- Carries the swinging arm of a small robot's tail wheel, and houses the arm's spring and damper.
- Datum: spring axis at the chassis plate's top face; y rearward, z up, mm.
- Chassis: 4 thick, notch 28 wide from y -46 rearward; M3 threads at x ±20, y -26 and 4.
- Arm: channel, 22 inside, on a 5 mm pin at y -30, z -19. At rest its nose, 15 ahead of the pin and 5 above it, must stop. After 13° of lift its web must stop at z 0, near y 8.
- A PA6 cup, 18.9 across and tapering 0.6° upward, slides 8 on the axis.
- Spring: 15 across, top at z 26.4, up to 34 N. Damper: 10 across, top at z 32.4, about 75 N.
- The wheel may carry 64 N, which puts 98 N on the upper stop.
- Above z 12, stay within x ±18.5 and behind y -12.5; ceiling z 47.
- Dry, dusty; 2,000 a year.

One piece has to hold pivot, stops, spring and damper in line, so it is a moulding. Acetal lets the nylon cup slide without grease.

A tower with 2 mm walls stands on a 50 x 57 x 3 mm flange with four 3.4 mm screw holes. Its bore is 19.2 mm at the mouth and narrows by 0.6°, like the cup, so it needs no machining. The roof at 26.4 mm seats the spring. Above it a 10.3 mm pocket takes the damper, which three crush ribs grip.

Two 3 mm ears hang through the notch. Their outer faces lie about 0.2 mm inside the arm at the pin. A 2.5 mm wall ahead of them ends 5 mm above the pin, where the arm's nose meets it. The flange's underside is the upper stop, so its 98 N goes in at the foot of the tower.

The 5.1 mm pivot hole is drilled through both ears in a jig that locates on the nose's stop. That ties the wheel's rest height to one dimension.

The part in FreeCAD (millimetres):

```python
"""Tail guide."""

import math
import FreeCAD as App
import Part
from FreeCAD import Vector

DRAFT = 1  # degrees, on moulded walls
PIN_DRAFT = 0.6  # degrees, on ribs, bosses and bores
WALL = 2.5
CASTOR_D = 31
CASTOR_RISE = 11
TAIL_PIVOT_Y = 56
TAIL_PIVOT_Z = 27
TAIL_PIN_D = 5
TAIL_PLAY = 0.1
ARM_L, ARM_W, ARM_T, ARM_TOP, ARM_BACK, ARM_NOSE, ARM_EYE = 58, 26, 2, 10, 5, 15, 6  # from its pivot: the web's top, the flanks' top and their front end
TOWER_Y = 86
TOWER_BORE = 19.2
TOWER_WALL = 2
TAIL_FLANGE, TAIL_FLANGE_Y, TAIL_SCREW, TAIL_EAR_T = (50, 57, 3), 67.5, (20, 60, 90), 3
PLUNGER_PLAY = 0.3
PLUNGER_FLOOR = 3.4
TAIL_SPRING = (1.5, 15, 6, 34, 32)  # wire, outside, coils, free and fitted length
DAMPER_D = 10
DAMPER_L = 30
DAMPER_STROKE = 8
CHASSIS_T = 4
CHASSIS_Z = CASTOR_D + CASTOR_RISE
CHASSIS_TOP = CHASSIS_Z + CHASSIS_T
CRUSH_R, CRUSH = 0.8, 0.18  # radius of a crush rib, and how far the damper crushes it
SIDES = (-1, 1)


def tan(degrees):
    return math.tan(math.radians(degrees))


def radial(r, degrees):
    return r * math.cos(math.radians(degrees)), r * math.sin(math.radians(degrees))


def outline(points, placement):
    """A closed wire through corners (x, y) or (x, y, radius)."""
    corners = []
    for before, point, after in zip(points[-1:] + points[:-1], points, points[1:] + points[:1]):
        a, b, c = (Vector(p[0], p[1], 0) for p in (before, point, after))
        if len(point) > 2:
            r = point[2]
            u, v = (a - b).normalize(), (c - b).normalize()
            half = u.getAngle(v) / 2
            reach = r / math.tan(half)
            middle = b + (u + v).normalize() * (r / math.sin(half) - r)
            corners.append((b + u * reach, middle, b + v * reach))
        else:
            corners.append((b,))
    edges = []
    for corner, following in zip(corners, corners[1:] + corners[:1]):
        if len(corner) == 3:
            edges.append(Part.Arc(*corner).toShape())
        edges.append(Part.LineSegment(corner[-1], following[0]).toShape())
    wire = Part.Wire(edges)
    wire.Placement = placement
    return wire


def box_corners(w, h, r=0, at=(0, 0)):
    return [(at[0] + a * w / 2, at[1] + b * h / 2, *([r] if r else [])) for a, b in ((1, -1), (1, 1), (-1, 1), (-1, -1))]


def drafted(w, h, high, draft=DRAFT, r=0, at=(0, 0)):
    """A box with draft: it narrows as it leaves the XY plane, to either side."""
    by = abs(high) * tan(draft)
    base = outline(box_corners(w, h, r, at), App.Placement())
    end = outline(box_corners(w - 2 * by, h - 2 * by, r - by if r else 0, at), App.Placement(Vector(0, 0, high), App.Rotation()))
    return Part.makeLoft([base, end], True, True)


def turned(profile, origin=Vector(0, 0, 0)):
    """Revolves corners (radius, height) about the vertical through the origin."""
    upright = App.Placement(origin, App.Rotation(Vector(1, 0, 0), 90))
    return Part.Face(outline(profile, upright)).revolve(origin, Vector(0, 0, 1), 360)


def holes(points, d):
    """Holes through a flat piece."""
    return [Part.makeCylinder(d / 2, 20, Vector(x, y, -10)) for x, y in points]


TAIL_SCREWS = [(s * TAIL_SCREW[0], y) for s in SIDES for y in TAIL_SCREW[1:]]
PLUNGER_Z = TAIL_PIVOT_Z + ARM_TOP
GUIDE_PIVOT = (TAIL_PIVOT_Y - TOWER_Y, TAIL_PIVOT_Z - CHASSIS_TOP)
TAIL_ROOF, DAMPER_TOP = (PLUNGER_Z + PLUNGER_FLOOR + z - CHASSIS_TOP for z in (TAIL_SPRING[4], DAMPER_STROKE + DAMPER_L))


def tower_room():
    """The plunger's bore, and above it the damper's seat with three crush ribs."""
    r, seat = TOWER_BORE / 2, (DAMPER_D + PLUNGER_PLAY) / 2
    room = turned([(0, 0), (r + 0.4, 0), (r, 0.6), (r - TAIL_ROOF * tan(PIN_DRAFT), TAIL_ROOF), (seat + 0.1, TAIL_ROOF), (seat, DAMPER_TOP), (0, DAMPER_TOP)])
    for angle in range(30, 360, 120):
        room = room.cut(crush_rib(*radial(DAMPER_D / 2 + CRUSH_R - CRUSH, angle), DAMPER_TOP, TAIL_ROOF))
    return room


def tail_moulding():
    """Its tower holds plunger, spring and damper. Two ears carry the arm, whose nose stops on the wall ahead of them."""
    r, neck, (y, z) = TOWER_BORE / 2 + TOWER_WALL, DAMPER_D / 2 + TOWER_WALL, GUIDE_PIVOT
    front, back, low = y - ARM_NOSE + 0.5, y + ARM_EYE + 1, z - ARM_EYE
    ear_x = ARM_W / 2 - ARM_T - TAIL_EAR_T / 2

    side = [(front + 1, 0), (front + 1.3, z + ARM_BACK), (y - 4, low, 5), (back - 0.5, low, 5), (back, 0)]
    sideways = App.Placement(Vector(-ARM_W, 0, 0), App.Rotation(Vector(1, 1, 1), 120))
    side_block = Part.Face(outline(side, sideways)).extrude(Vector(2 * ARM_W, 0, 0))
    ears = [drafted(TAIL_EAR_T, 2 * ARM_L, low, PIN_DRAFT, at=(s * ear_x, y)).common(side_block) for s in SIDES]

    flange = drafted(*TAIL_FLANGE, r=4, at=(0, TAIL_FLANGE_Y - TOWER_Y))
    tower = turned([(0, 0), (r, 0), (r - 0.3, TAIL_ROOF + WALL, 2), (neck + 0.1, TAIL_ROOF + WALL), (neck, DAMPER_TOP + WALL, 2), (0, DAMPER_TOP + WALL)])
    guide = flange.fuse(tower).removeSplitter().cut(tower_room())
    front_wall = drafted(ARM_W + 0.4, WALL, z + ARM_BACK, PIN_DRAFT, at=(0, front + WALL / 2))
    back_wall = drafted(2 * ear_x, WALL, z + ARM_BACK, PIN_DRAFT, at=(0, back - WALL))
    guide = guide.multiFuse(ears + [front_wall, back_wall]).removeSplitter()
    for hole in holes([(x, y - TOWER_Y) for x, y in TAIL_SCREWS], 3.4):
        guide = guide.cut(hole)
    return guide


def crush_rib(x, y, root, tip):
    """An upright rib between two heights; it tapers at its tip, where the damper goes in."""
    long = tip - root
    lead = long - math.copysign(3, long)
    return turned([(0, 0), (CRUSH_R, 0), (CRUSH_R, lead), (CRUSH_R / 3, long), (0, long)], Vector(x, y, root))


pin = Part.makeCylinder((TAIL_PIN_D + TAIL_PLAY) / 2, ARM_W, Vector(-ARM_W / 2, *GUIDE_PIVOT), Vector(1, 0, 0))

result = tail_moulding().cut(pin).removeSplitter()
Part.show(result)
```
